A drone's launcher holds nine extinguishing cartridges in tubes, three by three at 59 mm pitch. This is the muzzle end. Positions count from the middle tube's axis.

- Tubes: 55 mm outside, 51 mm inside, entering from the rear.
- Cartridges: 49.6 mm across. They leave forward through this part and must not rattle in it; O-rings of 49 × 2.5 mm are to steady them.
- Eight 8 mm tie rods from the rear end, tapped M4, at (±29.5, ±82) and (±82, ±29.5).
- Six M3 × 5 mm button screws from above, two to each tube of the top row, 6 mm either side of its axis. With their heads seated, their tips may just touch the tubes but not dent them.
- Load: 150 N downward.
- Powder dust, rain and hot gas for moments.
- 50 a year.

Nine tubes have to line up with nine muzzles, so all the seats are bored in one block. It is milled from 6061 plate in three set-ups.

From the rear, 55.3 mm bores run 24 mm deep, long enough to keep the tubes straight. At this pitch 3.7 mm of metal remains between them. The muzzles are 50.5 mm, which leaves 0.45 mm around a cartridge and makes a shoulder in front of the tube. Behind that shoulder a 53.6 mm seat, 3.2 mm deep, takes the O-ring. The gap there is 2.0 mm, so the 2.5 mm cord is squeezed by a fifth.

The front plate is 6.5 mm thick, with rims 1.5 mm higher around the muzzles. Behind it the outline follows the outer tubes, and four 12 mm holes between the tubes take out more weight. Eight 4.5 mm holes pass the rods' screws. Six M3 threads open into the top row's seats.

The model, in CadQuery:

```python
"""Rack front block."""

import math
import cadquery as cq

CLEAR = {2.5: 2.9, 3: 3.4, 4: 4.5, 5: 5.5, 6: 6.6}
LEAD_IN = 0.5
RACK_PITCH = 59
RACK_HALF = 92
RACK_CORNER = 16
RACK_FLANGE = 8
RACK_COLLAR = 24
RACK_TUBE_D = 55
RACK_ROD_AT = 82
RACK_GAP_HOLE = 12
MUZZLE_D, MUZZLE_RIM, RIM_H, RIM_BLEND = 50.5, 58, 1.5, 2.6
RACK_CELLS = [(a * RACK_PITCH, b * RACK_PITCH) for b in (1, 0, -1) for a in (-1, 0, 1)]
RACK_GAPS = [(a * RACK_PITCH / 2, b * RACK_PITCH / 2) for a in (-1, 1) for b in (-1, 1)]
RACK_RODS = [p for a in (-1, 1) for b in (-1, 1) for p in ((a * RACK_PITCH / 2, b * RACK_ROD_AT), (b * RACK_ROD_AT, a * RACK_PITCH / 2))]
RACK_BORE = RACK_TUBE_D + 0.3
COLLAR_TOP, COLLAR_SCREWS = 91.1, [(a * RACK_PITCH + b * 6, -12) for a in (-1, 0, 1) for b in (-1, 1)]
GRIP_RING_SEAT = (53.6, 3.2)
RACK_WEB = RACK_FLANGE - RIM_H


def four_sides(side):
    """An outline from its top side, listed right to left."""
    return [(a * x - b * y, b * x + a * y) for a, b in ((1, 0), (0, 1), (-1, 0), (0, -1)) for x, y in side]


def arc_loop(points):
    """A closed loop of arcs; every second point is the middle of an arc."""
    loop = cq.Workplane("XY").moveTo(*points[0])
    for middle, end in zip(points[1::2], points[2::2] + points[:1]):
        loop = loop.threePointArc(middle, end)
    return loop.close()


# Muzzle rims, joined by blended necks
rim_r = MUZZLE_RIM / 2
half = RACK_PITCH / 2
blend_y = math.sqrt((rim_r + RIM_BLEND) ** 2 - half**2)  # blend centre, off the line of cells
tx = half * rim_r / (rim_r + RIM_BLEND)  # where rim and blend meet, from the cell centre
ty = blend_y * rim_r / (rim_r + RIM_BLEND)
diag = rim_r / math.sqrt(2)

rim_side = [
    (RACK_PITCH - tx, RACK_PITCH + ty),
    (half, RACK_PITCH + blend_y - RIM_BLEND),
    (tx, RACK_PITCH + ty),
    (0, RACK_PITCH + rim_r),
    (-tx, RACK_PITCH + ty),
    (-half, RACK_PITCH + blend_y - RIM_BLEND),
    (tx - RACK_PITCH, RACK_PITCH + ty),
    (-RACK_PITCH - diag, RACK_PITCH + diag),
]
gap_side = [
    (half - tx, half - ty),
    (0, half - blend_y + RIM_BLEND),
    (tx - half, half - ty),
    (diag - half, half - diag),
]
rims = arc_loop(four_sides(rim_side)).extrude(RACK_FLANGE)
gap = arc_loop(four_sides(gap_side)).extrude(RACK_FLANGE)
for x, y in RACK_GAPS:
    rims = rims.cut(gap.translate((x, y, 0)))

web = (
    cq.Workplane("XY")
    .box(2 * RACK_HALF, 2 * RACK_HALF, RACK_WEB, centered=(True, True, False))
    .edges("|Z")
    .chamfer(RACK_CORNER)
    .edges("|Z")
    .fillet(6)
)

top = [p for c in (RACK_PITCH, 0, -RACK_PITCH) for p in ((c + 14, COLLAR_TOP), (c - 14, COLLAR_TOP), (c - RACK_PITCH / 2, RACK_PITCH + 13))][:-1]
collars = (
    cq.Workplane("XY", origin=(0, 0, -RACK_COLLAR))
    .polyline(four_sides(top))
    .close()
    .extrude(RACK_COLLAR)
)
collars = (
    collars.edges("|Z")
    .filter(lambda e: max(abs(e.Center().x), abs(e.Center().y)) < 80)
    .fillet(5.2)
)
collars = (
    collars.edges("|Z")
    .filter(lambda e: max(abs(e.Center().x), abs(e.Center().y)) > 90)
    .fillet(8)
)

block = web.union(rims).union(collars)

# Tube bores from below, with a lead-in
block = (
    block.faces("<Z")
    .workplane(origin=(0, 0, 0))
    .pushPoints(RACK_CELLS)
    .cskHole(RACK_BORE, RACK_BORE + 2 * LEAD_IN, 90, depth=RACK_COLLAR)
)
block = block.cut(
    cq.Workplane("XY").pushPoints(RACK_CELLS).circle(GRIP_RING_SEAT[0] / 2).extrude(GRIP_RING_SEAT[1])
)

# Muzzles, gap holes and rod holes from above
block = (
    block.faces(">Z")
    .workplane(origin=(0, 0, 0))
    .pushPoints(RACK_CELLS)
    .cskHole(MUZZLE_D, MUZZLE_D + 2, 90, depth=RACK_FLANGE)
)
block = (
    block.faces(">Z")
    .workplane(origin=(0, 0, 0))
    .pushPoints(RACK_GAPS)
    .hole(RACK_GAP_HOLE, RACK_FLANGE + RACK_COLLAR)
)
block = (
    block.faces(">Z")
    .workplane(origin=(0, 0, 0))
    .pushPoints(RACK_RODS)
    .hole(CLEAR[4], RACK_FLANGE)
)

# Collar screws
block = block.cut(
    cq.Workplane("XZ", origin=(0, COLLAR_TOP, 0)).pushPoints(COLLAR_SCREWS).circle(3 / 2).extrude(7)
)

result = block
```
